A belt drives a robot's shoulder reducer through a short shaft. This part carries the shaft, centres the reducer in the arm's cheek and shuts its grease in. Datum: the cheek's outer face.

- Cheek: 8 mm thick, with a 90 mm bore. Twelve M5 screws on 100 mm pass through it into the reducer.
- Reducer: lies against the cheek's inner face. Its mouth is 86 mm across and 4.5 mm deep.
- Shaft: two bearings, 12 × 32 × 10 mm, between 6 mm outside and 28 mm inside the datum. An 18 × 32 × 5 mm seal follows inside.
- The reducer's rotor turns round the bearings. It leaves a 40 mm space from 16 to 36 mm inside.
- Pulley: 55 mm across, its rim from 9.5 mm outside. The belt pulls 230 N at 17.5 mm outside.
- Grease must be filled and vented with the pulley in place.
- 1,000 a year.

Everything here is round and must share one axis, so I turn the cap from 6061 and drill it.

Two pilots do the centring: 90 mm in the cheek and 86 mm in the reducer's mouth, each 0.03 mm under size. The smaller one has an O-ring groove. A 4 mm flange lies on the cheek, and the reducer's twelve screws pass through it, so the cap needs none of its own.

The bearings sit in a nose that reaches into the rotor. It is 38 mm outside and 32 mm inside, which leaves a 3 mm wall and 1 mm of air to the rotor. With the bearing centres 24 mm apart, the outer one carries 230 × (24 + 16.5) / 24 = 390 N. A 27 mm shoulder stops the bearings outside, and a groove for a circlip holds them inside, ahead of the seal.

The two grease holes lie on a 76 mm circle, clear of the 55 mm pulley.

The part in build123d (millimetres):

```python
"""J2 input cap."""

import math
from dataclasses import dataclass
from itertools import groupby
from build123d import *

UP = (0, 0, 1)
PITCH = {3: 0.5, 4: 0.7, 5: 0.8, 6: 1.0, 8: 1.25, 10: 1.0}
TAP_DRILL = {3: 2.5, 4: 3.3, 5: 4.2, 6: 5.0, 8: 6.8, 10: 9.0}
CLEAR = {3: 3.4, 4: 4.5, 5: 5.5, 6: 6.6, 8: 9.0}
PILOT_PLAY = 0.03
POINT, SINK = math.tan(math.radians(20)) / 2, 2.24  # a drill's point and a countersink, by the diameter


def at_z(z):
    return Plane.XY.offset(z)


def spun(profile, at=(0, 0, 0), out=UP):
    """A round body from (diameter, distance along out) pairs; its ends are closed to the axis."""
    points = [(0, profile[0][1]), *((d / 2, h) for d, h in profile if d), (0, profile[-1][1])]
    body = Solid.revolve(Face(Wire.make_polygon([(r, 0, h) for r, h in points])), 360, Axis.Z)
    return body.moved(Plane(at, z_dir=out).location)


def hoop(profile):
    """A ring round Z from the (diameter, z) corners of its section."""
    return Solid.revolve(Face(Wire.make_polygon([(d / 2, 0, z) for d, z in profile])), 360, Axis.Z)


def rod(d, start, end, at=(0, 0, 0), out=UP):
    return spun([(d, start), (d, end)], at, out)


def ring_of(count, pcd, start=0.0, centre=(0, 0)):
    return [(centre[0] + pcd / 2 * math.cos(a), centre[1] + pcd / 2 * math.sin(a)) for a in (math.radians(start + 360 * k / count) for k in range(count))]


def polar(r, angle):
    return r * math.cos(math.radians(angle)), r * math.sin(math.radians(angle))


def on(plane, points):
    return [plane.from_local_coords((u, v, 0)) for u, v in points]


@dataclass
class Holes:
    """Holes that start at the points. kind: drill, ream, tap (d is the thread), sink (d is the screw) or spot (flat, from depth above the points)."""

    name: str
    out: tuple
    points: list
    d: float
    depth: float
    kind: str = "drill"

    def drilled(self):
        """Diameter and depth of the drilled hole."""
        if self.kind == "tap":
            return TAP_DRILL[self.d], self.depth + 3 * PITCH[self.d]
        return {"ream": (round(self.d - (0.2 if self.d > 5 else 0.1), 1), self.depth + 1), "sink": (CLEAR.get(self.d), self.depth)}.get(self.kind, (self.d, self.depth))

    def solids(self):
        core, deep = self.drilled()
        profile = [(0, -deep - core * POINT), (core, -deep)]
        if self.kind == "spot":
            profile = [(self.d, 0), (self.d, self.depth)]
        elif self.kind == "sink":
            profile += [(core, (core - SINK * self.d) / 2), (SINK * self.d + 0.4, 0.2)]
        else:
            profile += [(core, -self.depth), (self.d, -self.depth)] * (self.kind != "drill") + [(self.d, 1)]
        return [spun(profile, p, self.out) for p in self.points]


def machine(cuts):
    for cut in cuts:
        add(cut.solids(), mode=Mode.SUBTRACT)


@dataclass
class Round:
    """A turned shape along Z. outside and inside: its start, then (diameter, up to) for each step; grooves, recesses: (root diameter, from, width), outside and inside;
    journal, land, hub: which outside steps are ground, for a bearing, a seal's lip and a pulley."""

    outside: list
    inside: list = ()
    grooves: list = ()
    recesses: list = ()
    edge: float = 0.3
    journal: int = 0
    land: int = 0
    hub: int = 0

    def profile(self, inner=False):
        """Its (diameter, z) corners in rising z, with the outer edges chamfered."""
        z, *steps = self.inside if inner else self.outside
        way, sizes, points = -1 if inner else 1, [d for d, _ in steps], []
        for (d, to), before, after in zip(steps, [None, *sizes], [*sizes[1:], None]):
            first, last = (self.edge * (n is None or way * (d - n) > 2 * self.edge + 0.2) * bool(d) for n in (before, after))
            points += [(d - 2 * way * first, z), *[(d, z + first)] * bool(first), *[(d, to - last)] * bool(last), (d - 2 * way * last, to)]
            z = to
        return points

    def solid(self):
        body = spun(self.profile())
        for hollow, points in groupby(self.profile(True) if self.inside else [], lambda p: p[0] > 0):
            if hollow:
                body -= spun(list(points))
        for root, z, wide in self.grooves:
            body -= hoop([(root, z), (root + 8, z), (root + 8, z + wide), (root, z + wide)])
        for root, z, wide in self.recesses:
            body -= rod(root, z, z + wide)
        return body


@dataclass(frozen=True)
class Bolts:
    count: int
    pcd: float
    m: int
    start: float = 0

    def at(self, centre=(0, 0)):
        return ring_of(self.count, self.pcd, self.start, centre)


@dataclass(frozen=True)
class Dowel:
    """A diamond pin that clocks a reducer's output to its link, half of its length in each. The pilot centres them."""

    d: float
    long: float
    r: float
    angle: float = 0

    def at(self):
        return [polar(self.r, self.angle)]


@dataclass(frozen=True)
class CupGear:
    """A cup-type strain-wave unit. z = 0 is its input face, and its output looks to -z."""

    flange_d: float
    flange: float
    body_d: float
    length: float
    mouth: float
    cup_d: float
    out_d: float
    out_thick: float
    out_proud: float
    bolts: Bolts
    out_bolts: Bolts
    cam: tuple  # the wave generator: from, to, bore
    dowel: Dowel
    spigot: tuple = (0, 0)  # at its input face: diameter, length
    spacer: float = 0  # between the input shaft's two bearings, round which the wave generator is dished


GEAR_J2 = CupGear(110, 14, 98, 56, 86, 81, 70, 14, 4, Bolts(12, 100, 5), Bolts(8, 44, 8, 22.5), (-22, -8, 12), Dowel(6, 12, 29), spacer=14)
BEARINGS = {"6800": (10, 19, 5), "6201": (12, 32, 10), "6805": (25, 37, 7), "6810": (50, 65, 7)}
J2_CAP_D = 90
CAP_FLANGE = 4
CAP_BEARING_TOP = 6
ARM_BEARING = BEARINGS["6201"]
ARM_CLIP = (33.7, 27.3, 1.2)
ARM_COLLAR = 8
CAP_NOSE = 38


def bearings_long(gear):
    return 2 * ARM_BEARING[2] + gear.spacer


def input_cap(gear, pilot):
    """Carries the reducer's input shaft, and centres the reducer in the cheek."""
    collar = CAP_BEARING_TOP - bearings_long(gear)
    nose = collar - ARM_COLLAR + 1
    outside = [nose, (CAP_NOSE, -12.2), (gear.mouth - PILOT_PLAY, -7.7), (pilot - PILOT_PLAY, 0), (gear.bolts.pcd + 9.5, CAP_FLANGE), (40, 8)]
    return Round(outside, [nose, (ARM_BEARING[1], CAP_BEARING_TOP), (27, 8)], [(gear.mouth - 2.3, -11.1, 2)], [(ARM_CLIP[0], collar - 1.3, 1.3)], 0.5)


def plug_places(gear):
    return ring_of(2, gear.mouth - 10, 15)


def input_cap_cuts(gear):
    top = at_z(CAP_FLANGE)
    return [
        Holes("reducer screws", UP, on(top, gear.bolts.at()), CLEAR[5], CAP_FLANGE + 0.5),
        Holes("grease inlet and vent", UP, on(top, plug_places(gear)), 5, 7, "tap"),
        Holes("grease ways", UP, on(top, plug_places(gear)), 3, CAP_FLANGE + 13),
    ]


J2_CAP = input_cap(GEAR_J2, J2_CAP_D)
shape = J2_CAP
cuts = input_cap_cuts(GEAR_J2)

with BuildPart() as piece:
    add(shape.solid())
    machine(cuts)

result = piece.part
```
